Eight contact springs in an RJ45 socket need a firm root, so that their solder joints in the board behind carry no bending. From the board's front face and the socket's centre line, their knees lie 12.9 mm forwards and are each pushed up with 1.7 N; their shanks, 1.5 x 0.4 with barbs 1.65 wide, lie at 1.02 pitch, alternately 3.5 and 1.5 up, and narrow to 0.5 mm tails 0.8 mm from the board. The housing offers a seat 11.9 wide under a top wall 6.9 up, reaching 18.1 forwards, with ledges below it at 3.8 that end 9.1 mm from the board; the arms sweep the middle 8.7 mm, and the 1.6 mm board has two free 1.3 mm holes at ±5.4 across and 2.3 up. Other contacts' soldered tails stand 0.8 mm out of its front face, at ±2.95 and ±5.8 across and 6.5 up. We need 1,000,000 a year, V-0, able to stand soldering close by.

Steady spring pressure and nearby soldering point to a stiff, heat-resistant plastic: PBT with 30% glass, injection moulded, in a flame-retardant V-0 grade, as the ordinary one only reaches HB.

A bar across the springs has one closed socket for each shank, 1.56 mm wide, so the 1.65 mm barbs bite. A step at the back stops the shank's shoulders. Shanks in the same row are 2.04 mm apart, which leaves 0.48 mm of wall between sockets; in a single row at 1.02 mm they would overlap.

The springs push up with 8 × 1.7 = 14 N, 12.9 mm in front of the board. Two rails run 17.9 mm forwards, past the knees, and bear on the housing's top wall, so this force does not lever the bar off the board. Sloping webs brace the rails to the bar, and the 9 mm between them leaves the arms free.

Two pegs go through the board and are heat-staked. They swell to fill the 1.3 mm holes and form heads 1.7 mm across. The bar stands 0.2 mm clear of the board.

CAD program (FreeCAD, mm):

```python
"""Carrier. x runs back from the socket's front, with the board's front face at x = REAR; z runs up from the socket's centre line."""

from math import radians, tan
import FreeCAD as App
import Part
from FreeCAD import Vector

DRAFT = 0.5
SLOPE = tan(radians(DRAFT))
WALL = 1.1
PLAY = 0.1
NOSE_H = 16
NOSE_L = 9.8
WIDTH, REAR = 16.4, 20
CHAMBER_X = NOSE_L + WALL
PLUG_W = 11.9
PITCH, WAYS = 1.02, 8
PIN_Y = [PITCH * ((WAYS - 1) / 2 - n) for n in range(WAYS)]
BOARD_T = 1.6
PEG_HOLE = 1.3
TAIL_Z = (3.5, 1.5)
TAIL_PLACES = [(y, TAIL_Z[n % 2]) for n, y in enumerate(PIN_Y)]
SPRING_T = 0.4
LEAF_W = 0.5
SEAT_X = 1.9
CHANNEL_W = 9
CARRIER_W, CARRIER_X, STOP_X, STANDOFF = PLUG_W - PLAY, 17.4, 19.2, 0.2
RAIL_LOW, RAIL_END, CARRIER_TOP, CARRIER_LOW = 4, 18.6, 4.7, 0.3
SOCKET_W = 1.56  # the barbs bite into it
PEG_Y, PEG_Z, PEG_D, HEAD_D, HEAD_H = 5.4, 2.3, 1.1, 1.7, 0.4
PEG_PLACES = [(PEG_Y, PEG_Z), (-PEG_Y, PEG_Z)]
BASE_X = REAR + BOARD_T


def across(x, y, z, width, height):
    """Rectangular wire square to x, centred on (y, z)."""
    w, h = width / 2, height / 2
    return Part.makePolygon([
        Vector(x, y - w, z - h),
        Vector(x, y + w, z - h),
        Vector(x, y + w, z + h),
        Vector(x, y - w, z + h),
        Vector(x, y - w, z - h),
    ])


def block(x, y, z, length, width, height):
    """Box that starts at x, centred on (y, z)."""
    return Part.makeBox(length, width, height, Vector(x, y - width / 2, z - height / 2))


def skin(x):
    """Half the height of the housing at x."""
    return NOSE_H / 2 + SLOPE * x


staked = True

front = SEAT_X + 2 * PLAY
flare = 2 * SLOPE * (REAR - front)

# Two braced rails slide into the housing and pass the springs' force to its top wall
mid_z = skin(front) - WALL - NOSE_H / 2
carrier = Part.makeLoft([
    across(front, 0, mid_z, CARRIER_W, NOSE_H),
    across(REAR, 0, mid_z, CARRIER_W + flare, NOSE_H + flare),
], True, True)
outline = [(front, RAIL_LOW + PLAY), (CHAMBER_X, RAIL_LOW), (CARRIER_X, CARRIER_LOW), (REAR, CARRIER_LOW), (REAR, CARRIER_TOP),
           (RAIL_END, CARRIER_TOP), (RAIL_END, NOSE_H), (front, NOSE_H)]
profile = Part.Face(Part.makePolygon([Vector(x, -WIDTH, z) for x, z in outline + outline[:1]]))
profile = profile.extrude(Vector(0, 2 * WIDTH, 0))
wide = CHANNEL_W / 2 + SLOPE * REAR
narrow = wide - SLOPE * BASE_X
outline = [(0, -wide), (BASE_X, -narrow), (BASE_X, narrow), (0, wide)]
channel = Part.Face(Part.makePolygon([Vector(x, y, -NOSE_H / 2) for x, y in outline + outline[:1]]))
channel = channel.extrude(Vector(0, 0, NOSE_H))
carrier = carrier.common(profile).cut(channel)

# The bar between them stands clear of the board, and has a socket for each spring's shank, with a stop for its shoulders
bar = block(CARRIER_X, 0, (CARRIER_LOW + CARRIER_TOP) / 2,
            REAR - STANDOFF - CARRIER_X, CARRIER_W, CARRIER_TOP - CARRIER_LOW)
carrier = carrier.fuse(bar).removeSplitter()
for width, end in ((SOCKET_W, STOP_X), (LEAF_W + 2 * PLAY, REAR)):
    carrier = carrier.cut([block(CARRIER_X, y, z, end - CARRIER_X, width, SPRING_T) for y, z in TAIL_PLACES])

# Heat staking swells the two pegs in the board's holes and heads them
moulded_l = (PEG_HOLE ** 2 * BOARD_T + HEAD_D ** 2 * HEAD_H) / PEG_D ** 2
for x, diameter, length in [(REAR, PEG_HOLE, BOARD_T), (BASE_X, HEAD_D, HEAD_H)] if staked else [(REAR, PEG_D, moulded_l)]:
    carrier = carrier.fuse([Part.makeCylinder(diameter / 2, length, Vector(x, y, z), Vector(1, 0, 0)) for y, z in PEG_PLACES])

result = carrier.removeSplitter()
Part.show(result)
```
